A throw-away guard for a servo motor's shaft in the parcel.
- Datum: the motor's mounting face; the shaft points away from it
- Shaft: 14 h6, ends at 30 mm, with a 0.4 mm chamfer and a threaded centre hole 4.8 mm across at its mouth
- Key: 5 mm wide, over the last 20 mm of the shaft, its top 9 mm from the axis
- A pilot stands 3 mm proud of the face, with a rubber seal in it: stay off both
- Has to stay on when the parcel is shaken, and come off by hand without a tool or a scratch
- Knocks come mostly on the shaft's end
- No more than 40 mm from the face
- 100,000 a year

Soft LDPE can't mark a ground shaft and stretches enough to grip it, so I mould a plain cup, 1 mm thick, with a bulge over the key.

The grip comes from the mould's own draft. At 0.6° the bore starts 0.13 mm clear of the shaft at each side and ends 0.1 mm tight at the tip. It slides on freely at first, pinches over the last 9 mm or so of the shaft, and eases as it's pulled. A rim 18.5 mm across stiffens the mouth and gives fingers an edge.

The cup is 28 mm long. A small ring on its floor, 7.4 mm across, stops on the shaft's end outside the centre hole. That sets the mouth 7.5 mm from the face, 4.5 mm clear of the pilot, and leaves 4.5 mm of space between floor and shaft, which can give when the end is struck. The 4.5 mm of shaft between pilot and mouth stay bare.

The mouth stands that far off because a flat knock squashes the ring at about 150 N (15 mm² of LDPE at 10 MPa) and the whole cup moves with it. The floor can travel 4.5 mm at the very most before the shaft's end stops it, so the mouth stays off the seal. A mouth 5 mm from the face would cover more of the shaft, but would land on the seal after 2 mm.

The part in CadQuery (millimetres):

```python
"""Shipping sleeve. It narrows toward its closed end, and so pinches the shaft's tip.

z = 0 is the mouth, GUARD_START from the motor's mounting face; the closed end points to -z, the bulge over the key to -y.
"""

from math import radians, tan
import cadquery as cq

SHAFT_D, SHAFT_OUT = 14, 30  # h6
KEY_W = 5
KEYWAY_DEPTH = 3
GUARD_START, GUARD_L, GUARD_WALL, GUARD_RIM_D = 7.5, 28, 1, 18.5  # the mouth stays off the seal when a knock squashes the ring
GUARD_DRAFT, GUARD_PINCH, GUARD_STOP_D = 0.6, 0.1, 7.4
LEAD_IN = 0.4


def lean(height, angle):
    return height * tan(radians(angle))


def revolved(points):
    """Half a section (radius, station), revolved about the shaft's axis."""
    return cq.Workplane("XZ").polyline(points).close().revolve(360, (0, 0), (0, 1))


def guard_outline(grow):
    """Round the shaft and over the key."""
    key_top = SHAFT_D / 2 - KEYWAY_DEPTH + KEY_W
    width, height = KEY_W + 0.6 + 2 * grow, key_top + 0.3 + grow
    key = cq.Sketch().rect(width, height).vertices().fillet(0.4 + grow).reset()
    sketch = (
        cq.Sketch()
        .circle(SHAFT_D / 2 + grow)
        .push([(0, -height / 2)])
        .face(key)
        .reset()
        .clean()
        .vertices(cq.selectors.BoxSelector((-SHAFT_D, -8, -1), (SHAFT_D, -1, 1)))
        .fillet(0.4)
        .reset()
    )
    return sketch.faces().val().outerWire()


def drafted(wire, depth):
    """From the mouth down to the depth, narrowing by the draft."""
    end = wire.offset2D(-lean(depth, GUARD_DRAFT), "intersection")[0]
    return cq.Workplane(obj=cq.Solid.makeLoft([wire, end.translate(cq.Vector(0, 0, -depth))]))


GUARD_MOUTH = lean(SHAFT_OUT - GUARD_START - LEAD_IN, GUARD_DRAFT) - GUARD_PINCH

floor, tip, stop = GUARD_WALL - GUARD_L, GUARD_START - SHAFT_OUT, GUARD_STOP_D / 2
rim = GUARD_RIM_D / 2

guard = drafted(guard_outline(GUARD_MOUTH + GUARD_WALL), GUARD_L)
guard = guard.faces("<Z").edges().fillet(GUARD_WALL * 0.8)
guard = guard.union(
    revolved([(0, 0), (rim, 0), (rim - lean(GUARD_WALL, GUARD_DRAFT), -GUARD_WALL), (0, -GUARD_WALL)])
)
guard = guard.cut(drafted(guard_outline(GUARD_MOUTH), -floor))
guard = guard.faces("|Z").faces(">Z[1]").edges().fillet(0.3)
# A ring on its floor stops on the shaft's end
guard = guard.union(revolved([(stop + 0.1, floor), (stop, tip), (stop - 0.7, tip), (stop - 0.8, floor)]))

result = guard
```
